- In a cutting head, guides two steel posts that carry a sprung foot. The foot lands on a cell's tabs before the blades do.
- Datum: the head's vertical axis. Posts: 3.95 mm diameter, at x = -20 and 0, sliding up to 5 mm a stroke. Their 7 mm heads rest on the guide's top.
- Each post is 20 mm long from head to foot; the 6.5 mm spring round it, under the guide, needs at least 8 mm of that.
- Above: a metal block, 46 x 10 mm in plan, centred at x = -6. Two M3 screws at x = ±12.5 come from below, through guide and block.
- Room: blades 7.8 mm in front of the axis, a fixed stop 6 mm behind it.
- Tabs are live; the guide must insulate. No oil near the cells.
- 40 a year.

Sliding without oil and insulation both point to acetal. It runs dry on ground steel, so the posts need no separate bushes.

Of the 20 mm post length the guide takes 10.5 mm and leaves 9.5 mm for the springs. That gives each post 2.6 diameters of guidance in a reamed 4 mm hole.

In plan it matches the metal block above, 46 x 10 mm. Its rear face then clears the fixed stop by 1 mm and its front face clears the blades by 2.8 mm.

The two M3 heads are sunk 3.5 mm into the underside. The thinnest wall, 1.25 mm, lies between the right screw's counterbore and the guide's end; 2.25 mm remains between the left one and its neighbouring post. This is enough, since the posts carry only spring and side forces.

The part is milled from both sides. At 40 a year a mould would not pay, and reaming gives the better hole.

The model, in CadQuery:

```python
"""Post guide."""

import cadquery as cq

CLEAR = {3: 3.4, 4: 4.5, 5: 5.5, 6: 6.6, 8: 9}
SINK = {3: 6.5, 4: 7.5, 5: 9.5, 6: 11, 8: 14.5}
SUNK = {m: m + 0.5 for m in SINK}
HEAD_Z = 905
HEAD_LIFT = (1.5, 5, 5, 5)
LIFT = HEAD_LIFT[1]
CARRIER_T = 10
TAB_Z = 826
TAB_W, TAB_X = 5, 7
CROSS_W = 46
CUT_CROSS_X = -6
STRIPPER_T = 6
STRIPPER_LEAD = 1.5
SOLE = (2 * TAB_X + TAB_W, 3, 0.5)
CUT_HOLDER_LO = -61
CUT_POSTS = (-20, 0)
BLADE_OVER = 1.5
CUT_POST_L, CUT_HOLDER_SCREWS = 20, (-12.5, 12.5)
BLADE_LO = TAB_Z - BLADE_OVER + LIFT - HEAD_Z
CUT_STRIPPER_Z = BLADE_LO - STRIPPER_LEAD + SOLE[2]
CUT_SPLIT = CUT_STRIPPER_Z + STRIPPER_T + CUT_POST_L
POST_D = 4

low = CUT_HOLDER_LO - CUT_SPLIT
guide = (
    cq.Workplane("XY", origin=(CUT_CROSS_X, 0, low))
    .box(CROSS_W, CARRIER_T, -low, centered=(True, True, False))
    .faces("<Z")
    .workplane(origin=(0, 0, low))
    .pushPoints([(x, 0) for x in CUT_HOLDER_SCREWS])
    .cboreHole(CLEAR[3], SINK[3], SUNK[3])
    .faces(">Z")
    .workplane(origin=(0, 0, 0))
    .pushPoints([(x, 0) for x in CUT_POSTS])
    .hole(POST_D)
)

result = guide
```
